A robot's wrist fork has a round gear chamber in each cheek. Each needs a lid, and one lid also carries a bearing of the tilting wrist. One part should serve both sides.

Distances are from the wrist's middle plane, along the tilt axis.
- Chamber: 130 mm bore, opening at 100 mm into a recess 170 mm across.
- Eight M5 threads on a 152 mm circle.
- Bearing side: a taper roller bearing, 25 × 47 × 15 mm, from 88 to 103 mm. Its outer ring is 11.5 mm wide and backed by a 0.5 mm shim; the cage needs room behind it.
- Other side: a 30 mm lock nut and shaft end reach to 98 mm and turn.
- The bearing carries about 7 kN across its axis.
- Oil inside, spray and washing outside: IP67.
- It hangs at the end of a 2.5 m arm.

3,000 a year.

Everything that matters here is round and on one axis, so the lid is turned from a sawn slice of 6061-T6. Aluminium keeps the arm's end light, and turning cuts the bearing seat and the spigot true to each other.

A 129.94 mm spigot, 5 mm long, centres the lid in the chamber. Chamfers leave 4 mm of that in contact, which passes 7 kN to the fork at 7,000 / (130 × 4) = 13 MPa, so the screws carry no side load. The bearing's outer ring is pressed into a 46.975 mm seat inside a 60 mm hub. Behind the shim's floor lies a 40 mm relief for the cage, and 4.5 mm of metal closes the outside. The relief is 3 mm deep, to 106.5 mm, which with the shim gives the cage 3.5 mm behind the outer ring; bearing tables ask for 3 mm, and a relief 1.5 mm deep would give it only 2 mm. On the other cheek the same hollow clears the lock nut.

The rim is 8 mm thick. Its screw heads are sunk to leave 3 mm under them, and an O-ring groove of 136 mm mean diameter runs inside the screws, so they stay out of the oil. Groove and holes are milled; tumbling and powder coating follow. Only the outside is coated: bearing seat, spigot, joint face, groove and screw seats are masked, as a coat of 0.06 mm or more a side would not let the spigot into its bore.

CAD program (CadQuery, mm):

```python
"""Side cover."""

import math
import cadquery as cq

CLEAR = {5: 5.5}
DRILL_POINT = 140
LEAD = 0.5  # lead-in chamfer of seats and shaft ends
SLIP = 0.06  # a spigot is this much under its seat

BEARING_OUTSIDE, BEARING_WIDTH = 47, 15  # taper roller 32005
SEAT_D = BEARING_OUTSIDE - 0.025  # housing fit N7
ABUTMENT = 40  # bore of the shoulder behind it
CORD_GROOVE = 3
CORD_DEPTH = 2
SHIM = 0.5  # DIN 988; each pack is chosen at assembly, to set preload and mesh
CHAMBER_D = 130
SIDE_Y = 100
SIDE_COVER_D = 168
TRUNNION_Y = 88

spigot = (CHAMBER_D - SLIP) / 2
rim = SIDE_COVER_D / 2
seat = SEAT_D / 2
shoulder = ABUTMENT / 2
seat_end = TRUNNION_Y + BEARING_WIDTH + SHIM

# (radius, z) up the outside, then back down the blind bore
profile = [
    (30 - LEAD, 91), (30, 91 + LEAD), (30, 95),
    (spigot - LEAD, 95), (spigot, 95 + LEAD), (spigot, SIDE_Y),
    (rim - LEAD, SIDE_Y), (rim, SIDE_Y + LEAD), (rim, 108 - LEAD), (rim - LEAD, 108),
    (57, 108), (57, 110 - LEAD), (57 - LEAD, 110),
    (24, 110), (24, 111 - LEAD), (24 - LEAD, 111),
    (0, 111), (0, 106.5),
    (shoulder, 106.5), (shoulder, seat_end + LEAD), (shoulder + LEAD, seat_end),
    (seat, seat_end), (seat, 91 + LEAD), (seat + LEAD, 91),
]
cover = cq.Workplane("XZ").polyline(profile).close().revolve(360, (0, 0), (0, 1))

# O-ring groove
cover = (
    cover.copyWorkplane(cq.Workplane("XY", origin=(0, 0, SIDE_Y)))
    .circle((136 + CORD_GROOVE) / 2)
    .circle((136 - CORD_GROOVE) / 2)
    .cutBlind(CORD_DEPTH)
)

# cover screws and their seats
cover = (
    cover.copyWorkplane(cq.Workplane("XY", origin=(0, 0, 108)))
    .polarArray(152 / 2, 9, 360, 8)
    .cboreHole(CLEAR[5], 9.5, 108 - 103)
)

# centre mark
tip = 2 / math.tan(math.radians(DRILL_POINT / 2))
centre_mark = (
    cq.Workplane("XZ")
    .polyline([(0, 111.1), (2, 111.1), (2, 110), (0, 110 - tip)])
    .close()
    .revolve(360, (0, 0), (0, 1))
)

result = cover.cut(centre_mark)
```
